A welded machine table of about 550 kg needs upright corner members, 1,500 a year. Heights are from the floor. Each member stands on an 88 mm square foot plate whose upper face is at 121 mm, and ends at 905 mm, level with the underside of the table top. Rails 75 mm square are welded to two neighbouring sides between 830 and 905 mm, and to one or both of them between 152 and 227 mm. An M20 levelling stud comes up through the foot plate and can rise 63 mm into the member. On an uneven floor two opposite corners may carry everything. The hall is dry, and a robot on the table shakes it sideways.

Strength hardly matters: half of 550 kg is 2.7 kN, and on about 1,400 mm² of steel that is 2 MPa. Stiffness against the robot's shaking and easy welding decide the section.

I take square S235 tube, 75 mm with a 5 mm wall. It is as wide as the rails, so their faces meet flush, though the welds at the rail's sides must fill the gap at the leg's rounded corners. The 65 mm hollow also gives the levelling stud its room, which a solid bar would need drilled.

The length is 905 − 121 = 784 mm, with both ends sawn square. There are no holes, so one saw stop makes every piece and it can't be fitted the wrong way round. Paint goes on after welding.

The part in FreeCAD (millimetres):

```python
"""Leg."""

import FreeCAD as App
import Part
from FreeCAD import Vector

TABLE_TOP = 930
TOP_THICKNESS = 25
TUBE, TUBE_WALL, TUBE_CORNER = 75, 5, 8
UNDER_TOP = TABLE_TOP - TOP_THICKNESS
LEG_END = 121


def prism(half, radius, start, end):
    box = Part.makeBox(2 * half, 2 * half, end - start, Vector(-half, -half, start))
    upright = [e for e in box.Edges if e.BoundBox.ZLength > 1]
    return box.makeFillet(radius, upright)


def tube(start, end, size=TUBE):
    outer = prism(size / 2, TUBE_CORNER, start, end)
    inner = prism(size / 2 - TUBE_WALL, TUBE_CORNER - TUBE_WALL, start, end)
    return outer.cut(inner)


result = tube(LEG_END, UNDER_TOP)
Part.show(result)
```
